A helicopter's spray boom rests on its two landing skids through a fitting on each. We need the lower half of that clamp, 400 a year.

Measured from the skid tube's axis at the middle of the fitting:
- Skid: painted aluminium tube, 16 mm outside, 1.5 mm wall, level. It begins to bend 21 mm ahead.
- Upper fitting: its flat underside is 3 mm above the axis, grooved for the tube, and 26 mm long along the skid. It has four M3 threads, 7 mm deep, at ±12 mm across and ±8 mm along.
- Load: if an arm catches in the crop, the fitting is pulled along the skid with 60 N.
- The boom must come off with hand tools, and the tube mustn't be drilled.
- Wet with spray, and knocked by stubble.

Friction has to hold the boom, since the tube can't be drilled. Four screws tightened to only 300 N each press with 1,200 N. With a friction of 0.2 on both halves the clamp holds 480 N, eight times the pull.

The cap is a block of 6061, 32 × 26 × 10.5 mm, with a groove of 8 mm radius. Its upper face stops 1 mm below the tube's axis. That leaves 4 mm to the upper fitting, so the screws always close on the tube and never on each other's faces.

Its length matches the fitting's 26 mm and ends 8 mm before the skid's bend. The screw holes have 2.3 mm of metal on both sides, toward the tube and toward the edge, and 3.5 mm remains under the tube.

Milling suits 400 a year, with the holes drilled in a jig. Anodising protects it from the spray.

CAD program (FreeCAD, mm):

```python
"""Saddle cap. Clamps the skid, which lies on its z axis, to the saddle."""

import FreeCAD as App
import Part
from FreeCAD import Vector

GEAR_D = 16
FITTING_HALF = 13
SADDLE_CAP_DROP = 11.5
SADDLE_SCREW_X = 12
SADDLE_SCREW_Y = 8
CLEAR = {3: 3.4, 4: 4.5, 5: 5.5, 6: 6.6}
Y = Vector(0, 1, 0)
Z = Vector(0, 0, 1)
SIDES = (1, -1)  # the signs of the screws' places, across and along the skid

SADDLE_SCREWS = [(x * SADDLE_SCREW_X, y * SADDLE_SCREW_Y) for x in SIDES for y in SIDES]
SADDLE_CAP_HOLES = [
    Part.makeCylinder(CLEAR[3] / 2, SADDLE_CAP_DROP - 1, Vector(x, -SADDLE_CAP_DROP, y), Y)
    for x, y in SADDLE_SCREWS
]

reach = SADDLE_SCREW_X + 4
piece = Part.makeBox(2 * reach, SADDLE_CAP_DROP - 1, 2 * FITTING_HALF,
                     Vector(-reach, -SADDLE_CAP_DROP, -FITTING_HALF))
corners = [e for e in piece.Edges if abs(e.Length - 2 * FITTING_HALF) < 1e-6]
piece = piece.makeFillet(1, corners)
skid = Part.makeCylinder(GEAR_D / 2, 2 * FITTING_HALF, Vector(0, 0, -FITTING_HALF), Z)
piece = piece.cut([skid] + SADDLE_CAP_HOLES)

result = piece
Part.show(result)
```
